- Closes the left side of a robot's shoulder over its cables. It is one of the faces that a customer sees.
- Datum: x forward from the base axis, z up from the bench, y to the left from the middle plane.
- Land: flat, at y = 84. Its edge is an arc of 61 mm about the shoulder axis (x 35, z 315), running down to a rounded foot at z 168, with its back at about x = -43.
- M4 threads at (x, z): (1.8, 357.6), (83.1, 339.5), (53, 229), (-27, 279), (-8, 172.3); at least 9 mm deep.
- Cables and their clamp stand up to 15 mm above the land.
- Nothing beyond y = 120.
- IP40; removed for service with a hex key.
- 200 a year.

The cover is a domed shell that follows the land's edge and rises 19 mm, to y = 103. With a 2 mm wall it has 17 mm inside, 2 more than the cables and clamp need. The sides roll in over about 26 mm toward the crown, so there is no hard edge to knock against and the thin wall is stiffened by its curve.

At 200 a year a mould for such a shape wouldn't pay. I sinter it in PA12, which needs no draft and makes the curve for nothing, then paint it.

Each screw has an 11 mm boss standing on the land, so tightening it presses on solid nylon and not on the dome. The heads sit 8 mm above the land in 8.4 mm recesses, at their axes below the surface or, at the foot, about level with it. Toward the rim the surface falls away: the two upper heads stand up to 1 mm out of it there, and the foot's recess breaks out through the side, so the lower flank of that head is bare and its edge hangs about 0.7 mm over its seat. An M4 x 16 has 8 mm in the casting. The seats should come down to 4 mm above the land, with M4 x 12 screws, which reach just as deep: the upper heads then lie below the surface all round, and the foot's rests whole on its boss, though its flank still shows from below. Five screws hold the long rim down against fingers and 1 mm wires, which is what IP40 asks. It has no gasket, so fine dust can still pass.

The part in FreeCAD (millimetres):

```python
"""Left cheek cover."""

import math
import FreeCAD as App
import Part
from FreeCAD import Vector

SHOULDER_X = 35
SHOULDER_Z = 315


def polar(r, angle, centre=(0, 0)):
    return centre[0] + r * math.cos(math.radians(angle)), centre[1] + r * math.sin(math.radians(angle))


def arc(r, first, last, count, centre=(0, 0)):
    return [polar(r, first + (last - first) * k / (count - 1), centre) for k in range(count)]


SHELL = 2
SHOULDER = (SHOULDER_X, SHOULDER_Z)
CHEEK_R = 61
CHEEK_OUT = 84
CHEEK_CROWN = 19
# a side view, and the line toward which it shrinks
CHEEK = (arc(CHEEK_R, -30, 160, 8, SHOULDER)
         + [(-35, 288), (-42, 248), (-43, 214), (-40, 184), (-28, 171), (-5, 168), (18, 171), (35, 181), (50, 203), (65, 231), (79, 260)])
CHEEK_SPINE = ((-3, 208), SHOULDER)


def closed(points, like):
    """A smooth closed wire through the points, in five lengths; like gives the spacing, so that the wires of a loft match."""
    run = [0.0]
    for a, b in zip(like, like[1:] + like[:1]):
        run.append(run[-1] + math.dist(a, b))
    marks = [len(points) * k // 5 for k in range(6)]
    curve = Part.BSplineCurve()
    curve.interpolate(Points=points, PeriodicFlag=True, Parameters=run)
    curve.setNotPeriodic()
    edges = []
    for a, b in zip(marks, marks[1:]):
        length = curve.copy()
        length.segment(run[a], run[b])
        length.scaleKnotsToBounds(0.0, 1.0)  # each length runs from 0 to 1, so that the loft keeps to five faces
        edges.append(length.toShape())
    return Part.Wire(edges)


def shrunk(points, spine, inset):
    """The outline's points, each moved toward the nearest place on its spine."""
    a, b = [Vector(x, 0, z) for x, z in spine]
    along = b - a
    moved = []
    for x, z in points:
        point = Vector(x, 0, z)
        foot = a + along * min(max((point - a).dot(along) / along.Length ** 2, 0), 1)
        way = foot - point
        moved.append(point + way * (inset / way.Length))
    return moved


def rim(points, spine, inset, y):
    return closed([Vector(p.x, y, p.z) for p in shrunk(points, spine, inset)], points)


def crown(points, spine, land, height, roll, wall=0, full=2.5):
    """A cover's body on the +y land: it rolls in from the rim to its crown. With wall, the room under it."""
    wires = []
    for t in map(math.radians, (0, 8, 22, 40, 58, 74, 85)):
        rise, inset = math.sin(t) ** (2 / full), wall + (roll - wall) * (1 - math.cos(t) ** (2 / full))
        y = land + (height - wall) * rise
        if wall:
            y -= 1 - rise
        wires.append(rim(points, spine, inset, y))
    return Part.makeLoft(wires, True, False, False, 8)


def rod(place, land, d, y0, y1):
    """A rod along y, between two heights above the land."""
    return Part.makeCylinder(d / 2, y1 - y0, Vector(place[0], land + y0, place[1]), Vector(0, 1, 0))


CLEAR = {2: 2.4, 2.5: 2.9, 3: 3.4, 4: 4.5, 5: 5.5, 6: 6.6}
CHEEK_SCREWS = [polar(54, 128, SHOULDER), polar(54, 27, SHOULDER), (53, 229), (-27, 279)]
CHEEK_FOOT_SCREW = (-8, 172.3)  # low enough to clear a pocket in the right cheek, whose cover is this one's mirror image
SCREW_SEAT = 8


def cover(outer, inner, land, screws, seat, m):
    """A shell on the +y land, with a boss and a recess for each screw."""
    room = inner
    for p in screws:
        room = room.cut(rod(p, land, 2 * m + 3, -2, 40))
    shell = outer.cut(room)
    for p in screws:
        shell = shell.cut(rod(p, land, CLEAR[m], -1, 40))
        shell = shell.cut(rod(p, land, 2 * m + 0.4, seat, 40))
    return shell.removeSplitter()


outer, inner = [crown(CHEEK, CHEEK_SPINE, CHEEK_OUT, CHEEK_CROWN, 30, wall) for wall in (0, SHELL)]

result = cover(outer, inner, CHEEK_OUT, CHEEK_SCREWS + [CHEEK_FOOT_SCREW], SCREW_SEAT, 4)
Part.show(result)
```
